When a breaker's closing spring is fully charged, the pawl that drives its camshaft must be lifted out of the ratchet, so that the motor runs free. The pawl goes round with the camshaft. Something fixed in its path has to press its tail inward.

There is an axle for it, 11.97 thick, parallel to the camshaft and 66.1 from it. Along the axle, measure from the left side plate's inner face:
- the pawl runs from 16 to 24;
- a spacer, 16 across, begins at 24.2;
- a gear on the camshaft, 55.5 in radius, fills 2 to 14.

The tail's tip sweeps a radius of 55. It must be pressed in to between 52 and 52.7 from the camshaft's axis. The spring is then just past dead centre, so the pawl is nearly unloaded, but the tail strikes and rubs at every charge, 10,000 times in all. One per breaker, 3,000 a year.

I make it a roller, so that the tail rolls it along instead of scraping over one spot. Its radius follows from the distances: 66.1 - 13.5 = 52.6, so it is 27 across. The bore of 12.1 lets it turn on the axle, and that play moves the surface by less than 0.1, which keeps it within 52.7.

The roller is 8 wide, like the pawl. It cannot keep its diameter towards the plate, because the gear reaches 55.5 and would cut into it. There it steps down to a hub of 16, which passes the gear with 66.1 - 8 - 55.5 = 2.6 to spare. The hub runs on to the plate and keeps the roller opposite the pawl, without a separate spacer. The whole is 23.8 long, with 0.4 end play.

It is turned from 16MnCr5 bar. Case hardening gives a hard skin against the blows over a tough core, and the bore is ground afterwards.

The part in FreeCAD (millimetres):

```python
"""Pawl lifter. A roller on its axle, whose hub reaches to the left plate.

z = 0 is the roller's face next to the spacer, 24 from the plate's inner face; z points to the plate.
"""

import FreeCAD as App
import Part
from FreeCAD import Vector
from math import sqrt

SIDE_PLAY = 0.2
LEFT_IN = 50
RIGHT_IN = -70
END_PLAY = 0.3
RATCHET_W = 8
DRIVE_Y = 26
LIFTER_D = 27
LIFTER_BORE = 12.1
LATCH_Y = -56
SECTOR_HUB = 2 * (LATCH_Y - RIGHT_IN - END_PLAY)
LATCH_SPACER = (13, 16, DRIVE_Y - LATCH_Y - SECTOR_HUB / 2 - 2 * SIDE_PLAY)


def half_section(*corners):
    """Corners (radius, z) of a round piece."""
    return [Vector(radius, 0, z) for radius, z in corners]


r, hub, long = LIFTER_D / 2, LATCH_SPACER[1] / 2, LEFT_IN - SIDE_PLAY - DRIVE_Y
bore = LIFTER_BORE / 2
fillet = 1
mid = fillet * (1 - sqrt(0.5))

points = half_section(
    (hub, RATCHET_W + fillet),
    (hub, long),
    (bore, long),
    (bore, 0),
    (r - 0.5, 0),
    (r, 0.5),
    (r, RATCHET_W - 0.5),
    (r - 0.5, RATCHET_W),
    (hub + fillet, RATCHET_W),
)
middle = Vector(hub + mid, 0, RATCHET_W + mid)
arc = Part.Arc(points[-1], middle, points[0]).toShape()
profile = Part.Face(Part.Wire(Part.makePolygon(points).Edges + [arc]))
lifter = profile.revolve(Vector(0, 0, 0), Vector(0, 0, 1), 360)

result = lifter
Part.show(result)
```
